- One of four posts that hold an aircraft's nose motor ahead of its firewall; 600 a year.
- Datum: the front face of the 12 mm steel washer on the firewall. The motor plate's rear face lies 44 mm ahead of it.
- The posts stand on a 58 × 34 mm rectangle round the motor's axis.
- An M4 screw enters from each end: 8 mm deep from the firewall, 7 mm from the plate.
- Around each hole the plate has a lobe 12 mm wide.
- Peak thrust is 50 N forward and peak torque 1.5 N m, shared by four. Vibration at 8,000 rpm, with warm air from the motor.

Thrust gives each post 12.5 N of pull. Torque gives 1.5 / (4 × 0.0336) = 11 N sideways. With both ends held, that bends the post by 11 N × 22 mm, about 5 MPa at the tapped end. Strength therefore doesn't set the diameter; the M4 thread and a firm seat do.

I take 8 mm drawn bar of 6061-T6. It leaves 2 mm of wall round the thread, sits fully on the washer and stays inside the plate's lobe.

The bar's surface is good as drawn. The work is facing to 44 mm, breaking the edges by 0.3 mm and tapping both ends. Equal lengths keep the motor square, so facing is the step to watch. The threads are 10 mm deep, with the drilled hole going to 13 mm, so neither screw bottoms. Both ends are alike and the post can't go in wrongly.

The model, in build123d:

```python
"""Motor post."""

from build123d import *

POST_D = 8
POST_L = 44
POST_TAP = 10
BASE = (Align.CENTER, Align.CENTER, Align.MIN)
CUT = Mode.SUBTRACT
DOWN = (180, 0, 0)
EDGE = 0.3

with BuildPart() as post:
    Cylinder(POST_D / 2, POST_L, align=BASE)
    chamfer(post.edges().filter_by(GeomType.CIRCLE), EDGE)
    with Locations(Location((0, 0, 0)), Location((0, 0, POST_L), DOWN)):
        Cylinder(2, POST_TAP, align=BASE, mode=CUT)
        Cylinder(1.65, POST_TAP + 3, align=BASE, mode=CUT)

result = post.part
```
